- Joins the sheet steel desk of a music stand to its tilt head; 20,000 a year, for damp rooms and vans.
- Datum: the axis of the M6 pivot bolt.
- Head: 24.6 mm wide over its two friction washers, which are 28 mm in diameter. The bracket straddles it and must turn freely when the bolt is slack.
- Stops on the head expect a flat face 18 mm from the datum, at upright and again at level.
- Below the head, a 25 mm socket starts 18 mm from the datum; the bracket must swing past it through 90°.
- The bolt has a square neck, 6.4 mm wide and 4 mm long, which must not turn. On the far side a 12.5 mm disc spring presses with up to about 900 N.
- Desk: flat sheet with three 5.4 mm holes for 5 mm rivets, at 0, 50 and 100 mm above the datum.
- Moment to hold: 1.8 N·m.

Two cheeks for the bolt and a flat back for the desk make a channel, folded from 1.52 mm steel sheet in a progressive die, then tumbled and powder coated.

The width is the delicate size. The bare cheeks stand 24.9 mm apart. A coat of 0.07 mm a face leaves 24.76 mm, so there is 0.16 mm of play over the head and washers. The bolt closes that by springing the cheeks, and the desk swings freely when it is slack.

The web's inner face lies 18 mm from the axis and meets the stops itself. Round the bolt the cheeks end 15 mm from the axis, so they pass the socket with 3 mm to spare. Upward they taper to 8 mm deep at the tip, 12 mm above the last rivet.

One cheek has a 6.7 mm square hole that holds the bolt's neck, the other a 6.6 mm round one. The bends have a 1.5 mm inside radius, about one thickness.

CAD program (OpenSCAD, mm):

```openscad
// Bracket.

$fn = 96;
eps = 0.01;

M6_CLEAR = 6.6;
RIVET_HOLE = 5.4;
BEND_R = 1.5;
DESK_RIVETS = [60, 110, 160];
HEAD_W = 23;
FRICTION_T = 0.8;
BRACKET_T = 1.52;
WEB = 18;
CHEEK_R = 15;
CHEEK_TIP = 8;
BRACKET_END = 12;
CHEEK_PLAY = 0.15;  // each bare cheek to its friction washer: room for the coat, and play that the bolt draws shut
NECK_SQUARE = 6.7;
CHEEK_X = HEAD_W / 2 + FRICTION_T + CHEEK_PLAY + BRACKET_T;
BRACKET_HOLES = [for (z = DESK_RIVETS) z - DESK_RIVETS[0]];
BRACKET_TOP = BRACKET_HOLES[len(BRACKET_HOLES) - 1] + BRACKET_END;
CHEEK = [[CHEEK_R, -CHEEK_R, CHEEK_R], [CHEEK_R, CHEEK_R + 3, CHEEK_R], [CHEEK_TIP - WEB, BRACKET_TOP, 4]];  // corners: y, z, radius

back = -WEB - BRACKET_T;

// Arc of radius r that rounds corner p between a and b, counterclockwise
function fillet(a, p, b, r) =
    let (
        u = (a - p) / norm(a - p),
        v = (b - p) / norm(b - p),
        centre = p + (u + v) * r / abs(cross(u, v)),
        start = atan2(u.x, -u.y),
        end = atan2(-v.x, v.y),
        steps = ceil($fn * (end - start) / 360)
    )
    [for (i = [0 : steps])
        let (angle = start + (end - start) * i / steps)
        centre + r * [cos(angle), sin(angle)]];

module cheek_profile() {
    corners = [[back, -CHEEK_R], for (c = CHEEK) [c[0], c[1]], [back, BRACKET_TOP]];
    polygon([
        corners[0],
        for (i = [0 : len(CHEEK) - 1])
            each fillet(corners[i], corners[i + 1], corners[i + 2], CHEEK[i][2]),
        corners[len(corners) - 1]
    ]);
}

// Upright block from y to well past the cheeks, with rounded vertical edges
module upright(half_width, y, r) {
    translate([0, 0, -CHEEK_R - eps])
        linear_extrude(CHEEK_R + BRACKET_TOP + 2 * eps)
            offset(r = r) offset(delta = -r)
                translate([-half_width, y])
                    square([2 * half_width, 4 * WEB]);
}

module bracket() {
    intersection() {
        rotate([90, 0, 90])
            linear_extrude(2 * (CHEEK_X + eps), center = true)
                cheek_profile();
        upright(CHEEK_X, back, BEND_R + BRACKET_T);
    }
}

module inside() {
    upright(CHEEK_X - BRACKET_T, -WEB, BEND_R);
}

module bolt() {
    rotate([0, 90, 0])
        cylinder(h = CHEEK_X + eps, d = M6_CLEAR);
}

// for the DIN 603 square neck
module neck() {
    translate([-CHEEK_X - eps, -NECK_SQUARE / 2, -NECK_SQUARE / 2])
        cube([CHEEK_X + eps, NECK_SQUARE, NECK_SQUARE]);
}

module rivets() {
    for (z = BRACKET_HOLES)
        translate([0, 0, z])
            rotate([90, 0, 0])
                cylinder(h = -back + eps, d = RIVET_HOLE);
}

difference() {
    bracket();
    inside();
    bolt();
    neck();
    rivets();
}
```
